Please design the seal under the main service hatch of an outdoor robot. The hatch is a flat plate of 182 x 638 mm with 12 mm corners. It lies on a formed plastic roof, over an opening of 148 x 604 mm with 16 mm corners. Take the opening's centre as datum, x across and y along. Eight M5 screws pass through plate and roof at x = ±85 and y = -290, -100, 120 and 290. They are tightened until the plate stands 1.4 mm off the roof. Bores for other equipment begin 92 mm either side of the middle, so nothing may spread past that. Rain and salt spray fall on the joint, and electrics lie right below. The roof isn't perfectly flat. The hatch is opened for service and must seal again. One per robot, ten robots a year.

A formed roof is uneven, so the seal must be soft and give way under light screw load. I cut it by laser from 2 mm sheet of soft closed-cell EPDM foam, in one piece, so there is no joint at the corners to leak. Closed to 1.4 mm it is squeezed by 30 %.

Its outline follows the plate and its window follows the opening, which leaves a band 17 mm wide all round. The eight holes are 5.5 mm. They sit toward the outside of the band: 8.2 mm of foam stays between each hole and the opening along the sides. Outside the holes 3.2 mm is left, and the edge stays 1 mm short of the neighbouring bores.

The gasket doesn't seal the screws themselves. Each hole leaves 0.25 mm round its screw, so water that creeps under a bare head can run down through plate, foam and roof to the electrics. I therefore put a rubber-faced sealing washer for M5 under each of the eight heads, rubber side down, where it closes on plate and screw. It may be 12 mm across at the most, since the screws stand 6 mm from the plate's edge. The washers come off with the screws at each service, and one with cut or flattened rubber is replaced. They are bought parts; the model below holds only the gasket.

The model, in CadQuery:

```python
"""Hatch gasket. The opening's centre, the brief's datum, lies at x = 0, y = 850; the roof is at z = 0."""

import cadquery as cq

CLEAR = {2: 2.4, 3: 3.4, 4: 4.5, 5: 5.5, 6: 6.6, 8: 9}


def grid(xs, ys):
    return [(x, y) for x in xs for y in ys]


def rectangle(x0, x1, y0, y1, radius, thickness):
    """A plate between these limits, standing on z = 0, its corners rounded by radius."""
    return (
        cq.Workplane("XY")
        .center((x0 + x1) / 2, (y0 + y1) / 2)
        .rect(x1 - x0, y1 - y0)
        .extrude(thickness)
        .edges("|Z")
        .fillet(radius)
    )


GASKET_T = 2
HATCH = (-74, 74, 548, 1152)
HATCH_LAP = 17
HATCH_SCREWS = grid((-85, 85), (560, 750, 970, 1140))  # each has a rubber-faced sealing washer under its head


def hatch_outline(thickness):
    x0, x1, y0, y1 = HATCH
    return rectangle(x0 - HATCH_LAP, x1 + HATCH_LAP, y0 - HATCH_LAP, y1 + HATCH_LAP, 12, thickness)


screw_holes = cq.Workplane("XY").pushPoints(HATCH_SCREWS).circle(CLEAR[5] / 2).extrude(GASKET_T)

gasket = hatch_outline(GASKET_T).cut(rectangle(*HATCH, 16, GASKET_T)).cut(screw_holes)

result = gasket
```
